This gear keeps the second rotor of a Roots vacuum pump in step with the first, 1:1 at 2,890 rpm. We build 400 pumps a year.

It meshes at 135 mm centres with a right-hand helical gear: module 2.5, 52 teeth, 20° pressure angle, 15.6° helix. Heat, run-out and centre distance take 0.16 mm of backlash.

Datum is the 54 mm spacer face that it seats on. The other gear's teeth run from there to 32 mm. The shaft is plain, 37.98 mm thick, and ends at 38.5 mm with an M12 thread. From 40 mm a splash disc turns on the other shaft; its edge comes within 47 mm of this axis.

The fitter must turn the gear on its shaft until the lobe gaps agree within 0.05 mm, then lock it there. It must hold the motor's 57 N·m peak. Splash oil; we cannot grind teeth.

A keyway would fix the timing with its own error, so this gear has none. Its 38 mm bore centres it, and a 44 mm counterbore, 18 mm deep, takes two taper-ring locking elements. The M12 end screw draws them up through a thrust ring, which stands 3 mm proud of the hub so that the screw's washer never seats there. I estimate that they hold 195 N·m, still to be tested.

The teeth match the other gear, but left-handed and 32 mm wide. Each tooth is thinned by 0.1 mm; with the same on the other gear the backlash is 0.2 mm. The peak load is small: 57 / 0.0675 = 844 N, or 26 N per millimetre of face.

As the teeth cannot be ground, they are finish-hobbed on the ground bore and then nitrided. 31CrMoV9 is made for that treatment.

Past the teeth a 64 mm hub runs on for 8 mm. It gives the counterbore its length. Teeth that long would meet the splash disc. Two M8 threads let the gear be drawn off.

The model, in CadQuery:

```python
"""Driven gear. It has no key: its bore centres it, and it turns on its shaft until the lobes are timed and the locking rings drawn up."""

from math import acos, atan, cos, degrees, pi, radians, sin, tan
import cadquery as cq

CENTRES = 135
ROTOR_X = CENTRES / 2
PULLER_D, PULLER_PCD, PULLER_THREAD_L = 8, 96, 14   # threads by which the gear is drawn off
STUB_D = 38
RELIEF_R = 0.8
GEAR_AT, GEAR_W, GEAR_HUB, GEAR_HUB_D, GEAR_HUB_R = 248, 32, 8, 64, 1
LOCK_D = 44
LOCK_SEAT_L = 18
MODULE, TEETH, PRESSURE_ANGLE, BACKLASH = 2.5, 52, 20, 0.2   # heat, run-out and centre distance take up to 0.16 of the backlash
HELIX = degrees(acos(MODULE * TEETH / CENTRES))
GEAR_TWIST = degrees(GEAR_W * tan(radians(HELIX)) / ROTOR_X)
GEAR_END_AT = GEAR_AT + GEAR_W + GEAR_HUB
LOCK_AT = GEAR_END_AT - LOCK_SEAT_L
PITCH = {3: 0.5, 5: 0.8, 6: 1, 8: 1.25, 12: 1.75, 16: 2}
TAP_DRILL = {5: 4.2, 6: 5, 8: 6.8, 12: 10.2, 16: 14}


def polar(r, angle):
    return r * cos(radians(angle)), r * sin(radians(angle))


def circle_of(d, n=4, start=45):
    return [polar(d / 2, start + k * 360 / n) for k in range(n)]


GEAR_PULLER_HOLES = [(x, y, GEAR_W) for x, y in circle_of(PULLER_PCD, 2, 90)]


def tapped(d, depth):
    """A blind tapped hole, drilled three pitches deeper than its thread."""
    drill, drill_depth = TAP_DRILL[d], depth + 3 * PITCH[d]
    return (
        cq.Workplane("XZ")
        .polyline([
            (0, 0), (d / 2, 0), (d / 2, -depth), (drill / 2, -depth),
            (drill / 2, -drill_depth), (0, -drill_depth - 0.3 * drill),
        ])
        .close()
        .revolve(360, (0, 0, 0), (0, 1, 0))
    )


def timing_gear(hand, phase, bore):
    """Helical gear; phase: a tooth's angle from +x at half the face width."""
    pressure = atan(tan(radians(PRESSURE_ANGLE)) / cos(radians(HELIX)))
    base, tip, root = ROTOR_X * cos(pressure), ROTOR_X + MODULE, ROTOR_X - 1.25 * MODULE
    radii = [root + (tip - root) * k / 4 for k in range(5)]
    halves = [degrees(pi / 2 / TEETH - BACKLASH / 4 / ROTOR_X + tan(pressure) - pressure - tan(acos(base / r)) + acos(base / r)) for r in radii]
    flank = list(zip(radii, halves))
    start = phase - hand * GEAR_TWIST / 2

    teeth = cq.Workplane("XY").moveTo(*polar(root, start - halves[0]))
    for k in range(TEETH):
        turn = start + k * 360 / TEETH
        teeth = (
            teeth
            .spline([polar(r, turn - h) for r, h in flank[1:]], includeCurrent=True)
            .threePointArc(polar(tip, turn), polar(tip, turn + halves[-1]))
            .spline([polar(r, turn + h) for r, h in flank[-2::-1]], includeCurrent=True)
            .threePointArc(polar(root, turn + 180 / TEETH), polar(root, turn + 360 / TEETH - halves[0]))
        )

    hub = cq.Workplane("XY", origin=(0, 0, GEAR_W)).circle(GEAR_HUB_D / 2).extrude(GEAR_HUB)
    gear = (
        teeth.close()
        .twistExtrude(GEAR_W, hand * GEAR_TWIST)
        .union(hub)
        .edges(cq.selectors.NearestToPointSelector((0, 0, GEAR_W)))
        .fillet(GEAR_HUB_R)
        .cut(bore)
    )
    for place in GEAR_PULLER_HOLES:
        gear = gear.cut(tapped(PULLER_D, PULLER_THREAD_L).translate(place))
    return gear


r, seat, floor, length = STUB_D / 2, LOCK_D / 2, LOCK_AT - GEAR_AT, GEAR_W + GEAR_HUB
bore = (
    cq.Workplane("XZ")
    .moveTo(0, 0)
    .lineTo(r + 1, 0)
    .lineTo(r, 1)
    .lineTo(r, floor)
    .lineTo(seat - RELIEF_R, floor)
    .tangentArcPoint((RELIEF_R, RELIEF_R))
    .lineTo(seat, length - 1)
    .lineTo(seat + 1, length)
    .lineTo(0, length)
    .close()
    .revolve(360, (0, 0, 0), (0, 1, 0))
)

result = timing_gear(-1, 180 / TEETH, bore)
```
